- Closes the right side of a crank drive and carries the crank's second bearing. The first bearing, in the opposite plate, fixes the crank endways; this one must not.
- Datum: the crank axis. Bearing 6006, 55 × 13 mm, reaches 10 mm into the plate from its inner face. Load: up to 6 kN.
- A front block takes M6 screws 68 mm ahead, 35 above and below, and 6 mm dowels 71 ahead, 25.5 above and below. A spacer takes an M6 screw 48 mm behind.
- The floor is 47 mm below, with M5 screws from underneath at 55 ahead and 32 behind.
- A 40 mm spring pack on the push rod moves from 33 to 66 mm ahead and reaches 8 mm past the plate's inner face. A key must get to a set screw on that rod from outside.
- The case's side passes 2.5 mm outside the plate.
- 1,500 a year.

Two things set this plate apart: a bearing that must float, and a case wall right beside it. The seat is bored to 55.01 mm and 10.3 mm deep, so the outer ring can move endways as the parts warm up or tolerances add up.

An M6 cap head is 6 mm high and there is only 2.5 mm outside. The three screws therefore sink into counterbores 6.5 mm deep, which leaves 5.5 mm under the heads.

The window for the spring pack goes right through. It gives the discs room, and a key reaches the rod's set screw through it.

The plate is 12 mm S235, laser-cut, milled and blackened. At 11 N/mm² in the bearing seat it needs nothing harder. Its outline ends 11 mm behind the spacer's screw, because there is nothing further back to carry.

The part in build123d (millimetres):

```python
"""Bearing plate."""

from build123d import *

FOOT_H = 10
CHASSIS_T = 2
FLOOR = FOOT_H + CHASSIS_T
CRANK_Z = 59
FRAME_T, FRAME_GAP = 12, 24
FRAME_FRONT, FRAME_TOP, FRAME_BOTTOM = -77, 45, FLOOR - CRANK_Z
NOSE_SCREWS = [(-68, -35), (-68, 35)]
NOSE_DOWELS = [(-71, -25.5), (-71, 25.5)]
PILLAR_AT = (48, 0)
PACK_WINDOW = [(-68, -17.5, 4.5), (-33.5, -17.5, 4.5), (-28.5, 25, 4.5), (-65.5, 25, 4.5)]
DOWEL_D = 6
FRAME_FEET, FOOT_THREAD, COUNTERBORE, COUNTERBORE_D = (-55, 32), 12, 6.5, 11
BEARING_D = 55
BEARING_W = 13
BEARING_IN = 9
JOURNAL_END = BEARING_IN + BEARING_W
SEAT_DEPTH, SEAT_LIP_D, SEAT_LEAD = JOURNAL_END - FRAME_GAP / 2, 49, 0.6
FLOATING_SEAT = (BEARING_D + 0.01, SEAT_DEPTH + 0.3)
CLEAR = {2: 2.4, 3: 3.4, 4: 4.5, 5: 5.5, 6: 6.6}
PITCH = {1.6: 0.35, 2: 0.4, 3: 0.5, 4: 0.7, 5: 0.8, 6: 1, 8: 1.25}
DOWN = (Align.CENTER, Align.CENTER, Align.MAX)


def outline(points):
    """A polygon of (x, y) or (x, y, corner radius)."""
    with BuildSketch() as shape:
        Polygon(*[p[:2] for p in points], align=None)
        for p in points:
            if len(p) > 2:
                fillet(shape.vertices().sort_by_distance((p[0], p[1], 0))[0], p[2])
    return shape.sketch


def tapped_hole(d, depth):
    """A blind thread that goes down from z = 0, with its core hole drilled two pitches deeper."""
    with BuildPart() as hole:
        Cylinder(d / 2, depth, align=DOWN)
        Cylinder((d - PITCH[d]) / 2, depth + 2 * PITCH[d], align=DOWN)
    return hole.part


def bearing_seat(d, depth):
    """A bore that goes down from z = 0, with its lead-in."""
    with BuildPart() as seat:
        Cylinder(d / 2, depth, align=DOWN)
        Cone(d / 2, d / 2 + SEAT_LEAD, SEAT_LEAD, align=DOWN)
    return seat.part


def frame_plate(edge, seat, inner_side):
    """A frame plate about its middle plane, with the 6006 housing seat open to its inner side (1 or -1)."""
    with BuildPart() as plate:
        with BuildSketch():
            add(outline(edge))
            Circle(SEAT_LIP_D / 2, mode=Mode.SUBTRACT)
            with Locations(*NOSE_DOWELS):
                Circle(DOWEL_D / 2, mode=Mode.SUBTRACT)
        extrude(amount=FRAME_T / 2, both=True)
        with Locations(Plane((0, 0, inner_side * FRAME_T / 2), z_dir=(0, 0, inner_side))):
            add(bearing_seat(*seat), mode=Mode.SUBTRACT)
        with Locations(*[Location((y, FRAME_BOTTOM, 0), (90, 0, 0)) for y in FRAME_FEET]):
            add(tapped_hole(5, FOOT_THREAD), mode=Mode.SUBTRACT)
    return plate.part


back = PILLAR_AT[0] + 11
with BuildPart() as plate:
    add(frame_plate([(FRAME_FRONT, FRAME_BOTTOM, 2), (42, FRAME_BOTTOM, 4), (back, -10, 10), (back, 10, 10), (20, 34, 20), (-55, FRAME_TOP, 10), (FRAME_FRONT, FRAME_TOP, 2)], FLOATING_SEAT, -1))
    with Locations(*[(*p, FRAME_T / 2) for p in (*NOSE_SCREWS, PILLAR_AT)]):
        CounterBoreHole(CLEAR[6] / 2, COUNTERBORE_D / 2, COUNTERBORE)
    extrude(outline(PACK_WINDOW), FRAME_T, both=True, mode=Mode.SUBTRACT)  # a key reaches the rod's screw through it

result = plate.part
```
